Between the shoulder reducer of a hanging robot and its first arm, this part passes on all torque and tilt, and holds the lower end of the reducer's input shaft. The arm's top face is z = 0 and the reducer's output face z = 54. The reducer has an Ø88 spigot 4 mm long, with a 1.5 mm O-ring in a 1.2 mm deep groove in its end, and sixteen M5 threads on Ø98, which begin 6 mm above its face. The arm has an Ø64 seat 4.5 mm deep, eight M6 clearance holes on Ø76 and a 6 mm dowel at 38 mm from the axis. A 58 × 7 mm bearing sits at z = 39 to 46 on a 0.5 mm shim; below it come an Ø52 seal 4 mm high and an Ø52 bush at z = 29 to 34. The bush steadies an Ø36 pipe, which ends at z = 27 and brings a cable bundle of Ø25 through. Loads: 200 N m of torque in an emergency stop and 75 N m of tilt when the tool presses. In a swing at 720°/s with the arm stretched, the 5 kg payload, 0.593 m under the arm's top face when the quill is down, would alone tilt it with 5 × 12.57² × 0.5 × 0.593 = 234 N m. Yearly need: 300.

This is a thick ring with stepped seats on one axis, so it is turned from 6061 bar, with the bolt circles milled from the arm side. Outside it is Ø116, which leaves 4.2 mm of wall beyond the counterbores on Ø98.

The upper seats are bored in steps: 88.04 mm for the reducer's spigot, 57.98 mm for the bearing, 52 mm for seal and bush. The first is 4.1 mm deep, which squeezes the spigot's O-ring by 0.2 mm. A 3 mm ledge of Ø47 carries the bush; below it the bore opens to 56 mm, so the cables can start their bend.

All screws go in from below. The M5 heads are sunk 34 mm, which leaves 20 mm to clamp. A 35 mm screw then passes 6 mm of the reducer and has 9 mm of thread.

Toward the arm, a 63.96 mm spigot centres and eight M6 threads, 15 mm deep, hold. At 200 N m each M6 would carry 200 / (0.038 × 8) = 660 N sideways, which friction takes. A tilt of 234 N m pulls the outermost M6 with about 2 × 234 / (8 × 0.038) = 1540 N; a class 8.8 screw is tightened to about 9000 N, which leaves ample room for the forearm's own share. The dowel fixes the angle.

The model, in FreeCAD:

```python
"""Shoulder spacer."""

import math
import FreeCAD as App
import Part
from FreeCAD import Vector

PITCH = {3: 0.5, 4: 0.7, 5: 0.8, 6: 1.0}
CLEAR = {3: 3.4, 4: 4.5, 5: 5.5, 6: 6.6, 10: 11}
LEAD_IN = 0.5


def circle_of(count, diameter, first=0, x=0):
    """Evenly spaced places on a bolt circle."""
    angles = [math.radians(first + 360 * k / count) for k in range(count)]
    return [(x + diameter / 2 * math.cos(a), diameter / 2 * math.sin(a)) for a in angles]


def holes(spots, d, depth):
    """Like holes that enter the face at z = 0 from below."""
    return [Part.makeCylinder(d / 2, depth, Vector(x, y, 0)) for x, y in spots]


def chamfered(corners):
    """A closed (diameter, z) outline; a third number chamfers that corner."""
    out = []
    for k, (d, z, *size) in enumerate(corners):
        for other in (corners[k - 1], corners[(k + 1) % len(corners)]) if size else ():
            run = math.hypot((other[0] - d) / 2, other[1] - z)
            out.append((d + (other[0] - d) * size[0] / run, z + (other[1] - z) * size[0] / run))
        out += [] if size else [(d, z)]
    return out


def section(outside, inside):
    """Half the section of a round piece, from its outside and its bore, each as (diameter, z) from the top down."""
    points = [Vector(d / 2, 0, z) for d, z in chamfered([*inside, *outside[::-1]])]
    return Part.Face(Part.makePolygon(points + points[:1]))


# Sizes of the reducer and of the pieces round it; heights count from the reducer's mounting face, at z = 100 over the arm's top face
SPLINE_END = -46  # circular spline
OUTPUT_CIRCLE = 98
SPIGOT_DIAMETER = 88
SHAFT = 45  # hollow input shaft
BEARING = 58
SEAL = 52

SPIGOT = 4
BEARING_WIDTH = 7
SEAL_WIDTH = 4
SHIM = 0.5
BUSH = 5
FIT = 0.04
PRESS = 0.02
FLANGE_Z = 158
ARM_HEIGHT = 58
LOW_BEARING = SPLINE_END - 8 - BEARING_WIDTH
LOW_SEAL = LOW_BEARING - 1 - SEAL_WIDTH
BUSH_END = LOW_SEAL - BUSH
SPACER, SPACER_PILOT, SPACER_BORE = 116, 64, 56
SPACER_HEIGHT = FLANGE_Z + SPLINE_END - ARM_HEIGHT
ARM_SCREW_SPOTS = circle_of(8, 76, 22.5)
ARM_DOWEL = [(38, 0)]
OUTPUT_SPOTS = circle_of(16, OUTPUT_CIRCLE)

# Output screws, with counterbores for their heads
SPACER_HOLES = holes(OUTPUT_SPOTS, CLEAR[5], SPACER_HEIGHT) + holes(OUTPUT_SPOTS, 9.5, 34)
# Arm screws M6; a tapped hole is drawn at its major diameter, over a deeper pilot hole
SPACER_TAPS = holes(ARM_SCREW_SPOTS, 6, 15) + holes(ARM_SCREW_SPOTS, 6 - PITCH[6], 15 + 3 * PITCH[6])
# Dowel 6 H7
SPACER_DOWEL = holes(ARM_DOWEL, 6, 10)


def output_bore(shift):
    """Seats for the circular spline, the lower input bearing on its shim, and the seal over the pipe's bush."""
    recess = SPLINE_END - SPIGOT - 0.1
    return [
        (SPIGOT_DIAMETER + FIT, SPLINE_END + shift, 0.3),
        (SPIGOT_DIAMETER + FIT, recess + shift),
        (BEARING - PRESS, recess + shift, LEAD_IN),
        (BEARING - PRESS, LOW_BEARING - SHIM + shift),
        (SEAL, LOW_BEARING - SHIM + shift, 0.3),
        (SEAL, BUSH_END + shift),
    ]


SPACER_PROFILE = (
    [(SPACER, SPACER_HEIGHT, LEAD_IN), (SPACER, 0, LEAD_IN), (SPACER_PILOT - FIT, 0), (SPACER_PILOT - FIT, -SPIGOT, LEAD_IN)],
    [*output_bore(FLANGE_Z - ARM_HEIGHT), (SHAFT + 2, FLANGE_Z - ARM_HEIGHT + BUSH_END), (SHAFT + 2, 26),
     (SPACER_BORE, 26), (SPACER_BORE, -SPIGOT, 1)],
)

part = section(*SPACER_PROFILE).revolve(Vector(0, 0, 0), Vector(0, 0, 1), 360)
for group in (SPACER_HOLES, SPACER_TAPS, SPACER_DOWEL):
    part = part.cut(group)

result = part
Part.show(result)
```
